Folding handle of a pool robot. Datum: pivot axis, height upward, x from the robot's middle, mm.

- Pivots: fixed 10 mm pins at x ±174 to ±184, between a guide face at x 173.8 and a knob at x 184.7. An O-ring on each pin, 11 outside, must drag in the handle.
- Swing: ±88° from upright, clear of a hull that reaches 175 from the axis and x ±173.5; there the arms rest on a bumper some 14 below the axis.
- A separate cover closes the outside of each arm from height 18 upward, over the shoulder, to x 62 at height 238. Its screw bosses end at x 182.5, 205.5 and 210.5, at heights 32, 92 and 176; 2.9 mm screws enter from the arm's inner side.
- A foam float must fit under each cover's shoulder.
- Load: 220 N upward at the middle of the grip.
- Wet hands, sun, chlorine. 5,000 a year.

The covers close the arms, so each arm can be a channel open to the outside, with 2.8 mm walls. That makes a light frame and leaves the float its room. It is moulded in ASA, for the sun: two mould halves part to front and rear, and a long slide from each side forms channel, eye and half of the hollow grip.

Each pivot takes 110 N. Beside the ring's groove the eye bears on some 7 mm of pin, with 110 / (7 x 10) = 1.6 MPa. Its bore of 10.4 mm squeezes the 11 mm ring lightly, which gives the drag.

The shoulder is the weak place, since the cover's seam cuts a notch there. At some 115 mm from the pivot the moment is up to 12.7 N m. Two upright webs carry it across, 4.2 mm thick at the grip and 1.6 mm at the far end.

The grip is 24 x 30 mm. Wells for the screw heads face inward, where no slide reaches, so they are drilled afterwards.

The part in CadQuery (millimetres):

```python
"""Handle frame."""

import math
import cadquery as cq

WALL = 3  # between each screw head's seat and the cover's boss
DRAFT, LEAST_DRAFT = 0.75, 0.6
CLEAR = {2.9: 3.2, 3: 3.4, 3.5: 3.9, 4: 4.5, 4.2: 4.6}
EYE_X, EYE_D, EYE_H, EYE_T = (174, 184), 32, 17, 5
HANDLE_HALF = (9.5, 0.016, 0.068)  # half its thickness, reckoned at x = 0 on the pivot axis, and its growth with x and with height
HANDLE_ARM = [(174.8, 16, 189, 16, 9, 4, 0.8), (175.8, 34, 196, 27, 11, 4.5, 0.8), (183, 50, 205, 42, 13, 5, 0.7), (191.5, 68, 214, 63, 11.5, 5.5, 0.6),
              (195, 95, 220, 94, 11.5, 6, 0.5), (193, 128, 223, 129, 14, 7, 0.5), (188, 162, 225.5, 170, 19, 8, 0.5), (183, 179, 227.5, 211, 28, 9, 0.5),
              (178.5, 187, 225, 246, 40, 9, 0.4), (174, 191.5, 209, 258.5, 35, 9, 0.3), (165, 196, 180, 263, 30, 9, 0.3), (140, 200, 143, 263, 25, 9, 0.3),
              (103, 202, 103, 258, 16.5, 9, 0.3)]
HANDLE_RAMP = (64, 206, 64, 237, 10, 9, 0.6)
HANDLE_GRIP, GRIP_HALF = (44, 210.5, 44, 234.5, 10, 8, 0.6), 15
HANDLE_SEAM = [(185.5, 18), (188.5, 33), (197, 46), (205, 63), (209, 90), (210, 130), (209.5, 180), (208.5, 219),
               (202, 226), (171, 229), (140, 228), (110, 223), (85, 218), (75, 231), (62, 238)]
HANDLE_SCREWS = [(32, 179.5), (92, 202.5), (176, 207.5)]
WELL_D = 6.5
WELL_CONE = 0.32  # the head bears this deep in the drill's cone
HANDLE_R = 0.8  # inside the frame
HANDLE_WALL = 2.8
SPINE_Y, SPINE_T = 14.4, (4.2, 1.6)  # webs in the shoulders: place, and thickness at root and tip
SPINE_TOP = [(44.5, 238), (61, 238), (72, 231.5), (125, 230.9), (186, 186)]  # x and height
PIN_D = 10


def tan(degrees):
    return math.tan(math.radians(degrees))


def turned(*profile):
    """A body of revolution about x, from (radius, x) corners."""
    return cq.Workplane("XY").polyline([(x, r) for r, x in profile]).close().revolve(360, (0, 0, 0), (1, 0, 0))


def post(d, start, end, draft=DRAFT):
    """A round boss or core pin along x: d across at start, and slimmer by its draft towards end."""
    slim = d / 2 - abs(end - start) * tan(draft)
    return turned((0, start), (d / 2, start), (slim, end), (0, end))


def lead_in(d, mouth, way, size=0.5):
    """The chamfer at the mouth of a bore that runs on along way."""
    return turned((0, mouth), (d / 2 + size, mouth), (d / 2 - 0.1, mouth + way * (size + 0.1)), (0, mouth + way * (size + 0.1)))


def notches(body, where, longer=0):
    """The edges in which two faces make a sharp inside corner, chosen by their middles and their length."""
    solid = body.val()

    def inside_corner(edge):
        at = edge.positionAt(0.5)
        if edge.Length() <= longer or not where(at):
            return False
        faces = edge.ancestors(solid, "Face").Faces()
        if len(faces) != 2:
            return False
        a, b = [face.normalAt(at) for face in faces]
        return a.cross(b).Length > 0.5 and solid.isInside(at + (a - b) * 0.02)

    return body.edges().filter(inside_corner)


def evenly(rows, count):
    """Rows at even steps, on curves that pass through the given ones and never overshoot them."""
    steps = [math.dist(a[:4], b[:4]) for a, b in zip(rows, rows[1:])]
    rates = [[(v - u) / h for u, v in zip(a, b)] for a, b, h in zip(rows, rows[1:], steps)]
    slopes = [rates[0], *([2 * p * q / (p + q) if p * q > 0 else 0 for p, q in zip(a, b)] for a, b in zip(rates, rates[1:])), rates[-1]]
    run, out = [0], []
    for step in steps:
        run.append(run[-1] + step)
    for i in range(count):
        s = run[-1] * i / (count - 1)
        k = min(sum(start <= s for start in run), len(steps)) - 1
        t, h = (s - run[k]) / steps[k], steps[k]
        out.append([(1 + 2 * t) * (1 - t) ** 2 * a + t * (1 - t) ** 2 * h * p + t * t * (3 - 2 * t) * b + t * t * (t - 1) * h * q
                    for a, b, p, q in zip(rows[k], rows[k + 1], slopes[k], slopes[k + 1])])
    return out


def handle_section(row, wall, half=None):
    xi, hi, xo, ho, widest, r, full = row
    way = cq.Vector(xo - xi, 0, ho - hi).normalized()
    top, r = math.dist((xi, hi), (xo, ho)) - wall, max(r - wall, 1.6)
    rise = top - widest

    def side(s):
        return (half or HANDLE_HALF[0] + HANDLE_HALF[1] * (xi + s * way.x) + HANDLE_HALF[2] * (hi + s * way.z)) - wall

    foot, wide = side(wall + r), side(widest)
    shoulder = (0.7 + 0.35 * full) * rise
    crown = (32 * rise - 10 * shoulder) / 20
    corner = [(wall + 0.4, foot - r), (wall + 0.4 + 0.04 * r, foot - 0.45 * r), (wall + 0.45 * r, foot), (wall + r, foot)]
    arc = [(widest, wide), (widest + shoulder, 0.97 * wide), (widest + crown, (0.5 + 0.3 * full) * wide)]
    return (
        cq.Workplane(cq.Plane((xi, 0, hi), way, way.cross(cq.Vector(0, 1, 0))))
        .bezier([(wall + 0.4, r - foot), (wall - 0.4, 0), (wall + 0.4, foot - r)])
        .bezier(corner)
        .lineTo(widest, wide)
        .bezier([*arc, *[(s, -y) for s, y in arc[::-1]]])
        .lineTo(wall + r, -foot)
        .bezier([(s, -y) for s, y in corner[::-1]])
        .close()
        .val()
    )


def handle_body(wall=0):
    """The right half of the handle, or the room inside it."""
    arm = [handle_section(row, wall) for row in evenly(HANDLE_ARM, 26)]
    middle = handle_section((0, HANDLE_GRIP[1], 0, *HANDLE_GRIP[3:]), wall * 1.2, GRIP_HALF)
    ramp, grip = handle_section(HANDLE_RAMP, wall), handle_section(HANDLE_GRIP, wall, GRIP_HALF)
    body = cq.Workplane(obj=cq.Solid.makeLoft(arm))
    for sections in ([arm[-1], ramp], [ramp, grip], [grip, middle]):
        body = body.union(cq.Solid.makeLoft(sections))
    return body


def cap_zone():
    """All that lies outside the seam between frame and cap."""
    seam = HANDLE_SEAM
    return (
        cq.Workplane("XZ")
        .spline(seam[:8])
        .radiusArc(seam[8], -7.5)
        .spline(seam[9:13], includeCurrent=True)
        .polyline([*seam[13:], (seam[-1][0], 330), (300, 330), (300, seam[0][1])], includeCurrent=True)
        .close()
        .extrude(90, both=True)
    )


def channel(inset):
    """The wedge between the handle's front and rear walls, from their widest line outward."""
    (half, per_x, per_h), line = HANDLE_HALF, []
    for xi, hi, xo, ho, widest, *_ in HANDLE_ARM[1:8]:
        part = (widest - 1) / math.dist((xi, hi), (xo, ho))
        line.append((xi + (xo - xi) * part, hi + (ho - hi) * part))
    foot, (tip, low) = HANDLE_SEAM[0][1], HANDLE_SEAM[-3]
    body = (
        cq.Workplane("XZ")
        .polyline([(EYE_X[1] - 1, foot), *line, (line[-1][0] - 2, low - 5), (tip, low - 1.5), (tip, 330), (300, 330), (300, foot)])
        .close()
        .extrude(60, both=True)
    )
    for s in (1, -1):
        side = cq.Plane((0, s * (half - inset), 0), (1, s * per_x, 0), (per_x, -s, per_h))
        body = body.intersect(cq.Workplane(side).rect(1000, 1000).extrude(300))
    return body


def spine():
    """The grip's side walls run on under the cap as two webs, which carry the lift across the notch of the seam"""
    (start, _), (end, low), (root, tip) = SPINE_TOP[0], SPINE_TOP[-1], SPINE_T
    outline = cq.Workplane("XZ").polyline([*SPINE_TOP, (start, low)]).close().extrude(30, both=True)
    return (
        cq.Workplane("XY", origin=(0, 0, low))
        .polyline([(start, SPINE_Y - root / 2), (end, SPINE_Y - tip / 2), (end, SPINE_Y + tip / 2), (start, SPINE_Y + root / 2)])
        .close()
        .extrude(90)
        .mirror("XZ", union=True)
        .intersect(outline)
    )


def moulded_frame():
    r, (hub, face), foot = EYE_D / 2, EYE_X, HANDLE_ARM[0][1]
    below = cq.Workplane("XY").box(300, 100, HANDLE_SEAM[0][1], centered=(False, True, False))
    frame = handle_body().cut(handle_body(HANDLE_WALL).cut(below))
    frame = cq.Workplane(obj=frame.val().cut(cap_zone().val(), channel(HANDLE_WALL - 0.12).val()).clean())
    end = foot + 0.02
    frame = frame.cut(
        cq.Workplane("YZ", origin=(100, 0, 0))
        .polyline([(0, end), (60, end + 60 * tan(1)), (60, -20), (-60, -20), (-60, end + 60 * tan(1))])
        .close()
        .extrude(200)
    )

    bosses = spine()
    for h, seat in HANDLE_SCREWS:
        bosses = bosses.union(post(11.4, hub - 2, seat + WALL).translate((0, 0, h)))
    frame = frame.union(bosses.intersect(handle_body(HANDLE_WALL / 2)))
    frame = notches(frame, lambda at: abs(at.y) < SPINE_Y + SPINE_T[0] / 2 and SPINE_TOP[1][0] + 4 < at.x < EYE_X[0] and 195 < at.z < 212).fillet(HANDLE_R)  # roots of the webs
    frame = notches(frame, lambda at: abs(at.y) < 7 and at.z < SPINE_TOP[-1][1], 30).fillet(HANDLE_R)  # and of the bosses

    back = face - EYE_T + 0.02
    eye = (
        cq.Workplane("YZ", origin=(face, 0, 0))
        .circle(r)
        .extrude(-EYE_T)
        .union(
            cq.Workplane("YZ", origin=(face, 0, 0))
            .polyline([(-r + 0.05, 1), (r - 0.05, 1), (r - 2.2, EYE_H), (2.2 - r, EYE_H)])
            .close()
            .extrude(-EYE_T)
        )
        .cut(
            cq.Workplane("XY")
            .polyline([(back, 0), (back + 20 * tan(1), 20), (back - 10, 20), (back - 10, -20), (back + 20 * tan(1), -20)])
            .close()
            .extrude(30, both=True)
        )
    )
    frame = frame.union(eye).union(post(PIN_D + 6.5, face - 1, hub - 0.1))
    frame = frame.cut(post(PIN_D + 0.4, face, hub - 1, LEAST_DRAFT)).cut(lead_in(PIN_D + 0.4, face, -1))
    for h, seat in HANDLE_SCREWS:
        frame = frame.cut(post(CLEAR[2.9] + 0.2, seat + WALL, hub - 3, LEAST_DRAFT).translate((0, 0, h)))
    return frame.mirror("YZ", union=True)


frame = moulded_frame()
for h, seat in HANDLE_SCREWS:  # the screws' wells are drilled from between the arms
    r, end = WELL_D / 2, seat - WELL_CONE
    well = turned((0, EYE_X[0] - 3), (r, EYE_X[0] - 3), (r, end), (0, end + r / tan(59))).translate((0, 0, h))
    frame = frame.cut(well).cut(well.mirror("YZ"))

result = frame
```
